The track beam of a portable gantry crane rests at each end on a seat welded to the flat inner face of a 90 mm square upright. From that face, the beam's 100 mm wide lower flange begins 15 mm out; two M16 bolts with 30 mm washers, through 16.5 mm holes in the flange, hold it 40 mm out, 26 mm either side of centre. The seat carries up to 24.9 kN downward. When the wheels catch on a floor joint it also takes 71 kN along the beam, and the joint may then shift by no more than about half a millimetre either way from its middle position. A socket must reach the bolts from below. We build 300 cranes a year with two seats each, for indoor work.

The downward load bends the outstanding leg where it meets the other. With the reaction on the bolt line the lever is 28 mm, and a 12 mm leg, 100 mm wide, sees 24.9 kN × 28 mm / 2,400 mm³ = 291 MPa. At 10 mm it would pass yield, with about 448 MPa. So I take 12 mm thick rolled S355 angle, sawn to the flange's width. 65 × 65 × 12 mm is not a stock size, so both legs of a 100 × 100 × 12 mm angle are cut down to 65 mm; its 12 mm root radius ends 1 mm short of the washers. When the wheels catch, the pull along the beam adds 71 kN / 1,200 mm² = 59 MPa. It acts on the leg's top face, 6 mm above the leg's middle, so it also bends the leg: 71 kN × 6 mm / 2,400 mm³ = 178 MPa. That makes 528 MPa, far past the yield of 355 MPa: the seat as drawn is too weak. It must get a gusset under the beam's leg, midway between the bolts: a 10 mm thick S355 triangle, 50 × 50 mm, its corner cut back 12 mm for the root radius, welded to both legs with 4 mm fillets. The bending, 24.9 kN × 28 mm + 71 kN × 6 mm = 1,123 N·m, then becomes a push of 30 kN in the gusset, 37 mm below the leg's middle, and as much more pull in the leg. That is 30 kN / 380 mm² = 80 MPa and 101 kN / 1,200 mm² = 84 MPa. Between two 33 mm sockets 19 mm stays free, enough for the gusset and its welds. The real bearing point is uncertain, so the seat needs a load test, with both loads at once.

The 65 mm leg gives the beam 50 mm of bearing and leaves 25 mm beyond the bolts, 1.5 hole diameters. Friction alone may not hold 71 kN, so the holes are drilled 16.5 mm and the bolts bear after about 0.5 mm. The hanging leg stays 13 mm from the washers, which lets a socket in.

The part in build123d (millimetres):

```python
"""Seat angle, drawn upside down: the beam rests on the face at z = 0, and x runs out from the upright's face."""

from build123d import *

SEAT_LEG, SEAT_T, SEAT_W = 65, 12, 100
SEAT_HOLE = 16.5
SEAT_GAUGE = 52
SEAT_BOLT_OUT = 40  # from the upright's face
SIDES = (-1, 1)
SEAT_HOLES = [(SEAT_BOLT_OUT, j * SEAT_GAUGE / 2) for j in SIDES]
drilled_leg = SEAT_LEG
other_leg = SEAT_LEG
thickness = SEAT_T
width = SEAT_W
holes = SEAT_HOLES
hole_d = SEAT_HOLE

with BuildPart() as cleat:
    with BuildSketch(Plane.XZ):
        Rectangle(drilled_leg, thickness, align=(Align.MIN, Align.MIN))
        Rectangle(thickness, other_leg, align=(Align.MIN, Align.MIN))
    extrude(amount=width / 2, both=True)
    with Locations(holes):
        Hole(hole_d / 2)

result = cleat.part
```
